A wooden arm swings out under a table's raised drop leaf to hold it up. This piece is fixed under the leaf where the arm's end arrives, and sets the leaf's height. Positions along the arm's sweep run from its pivot axis.

- The arm is 16 mm thick and ends square, 128 mm from the axis. Its flat top edge passes 4 mm below the level leaf.
- The leaf must be level when the arm stands square to the table.
- The arm may go up to 9 degrees further, to lift the leaf 1 mm more against wear, and must then be stopped.
- The piece starts 113 mm from the axis, measured along the square arm, where it hangs clear of the frame when the leaf is down.
- It carries 90 N, which must not push the arm back.
- Needed: 600 a year.

The arm needs a slope it can climb by hand but not slide down. At 1:20 the slope is 0.05, well below the friction of waxed wood.

The ramp starts 2 mm thick, so the arm enters with 2 mm to spare. It reaches 4 mm at 8 mm past the axis, where the leading edge of the square arm lies, and that makes the leaf level. It ends at 27.9 mm (128 sin 9° + 8 cos 9°), 5 mm thick, which gives the extra millimetre.

A 12 mm square block follows as the stop. It hangs 7 mm below the arm's top edge there, enough to catch the corner of the arm's end. The piece is 18 mm wide, and 15 mm of the arm's end bears on it.

It is mahogany, sawn to a strip, routed lying flat and waxed on the running face.

CAD program (CadQuery, mm):

```python
"""Wedge."""

from math import cos, radians, sin
import cadquery as cq

BRACKET_T = 16
BRACKET_L = 128
BRACKET_DROP = 4
BARREL_R = BRACKET_T / 2
WEDGE_W = 18
WEDGE_THIN = 2
WEDGE_SLOPE = 1 / 20
WEDGE_STOP = 12
OVERTRAVEL = 9  # degrees past square
WEDGE_START = BARREL_R - (BRACKET_DROP - WEDGE_THIN) / WEDGE_SLOPE
WEDGE_END = BRACKET_L * sin(radians(OVERTRAVEL)) + BARREL_R * cos(radians(OVERTRAVEL))
WEDGE_THICK = WEDGE_THIN + (WEDGE_END - WEDGE_START) * WEDGE_SLOPE

wedge = (
    cq.Workplane("YZ")
    .polyline(
        [
            (WEDGE_START, 0),
            (WEDGE_START, -WEDGE_THIN),
            (WEDGE_END, -WEDGE_THICK),
            (WEDGE_END, -WEDGE_STOP),
            (WEDGE_END + WEDGE_STOP, -WEDGE_STOP),
            (WEDGE_END + WEDGE_STOP, 0),
        ]
    )
    .close()
    .extrude(WEDGE_W)
)

result = wedge
```
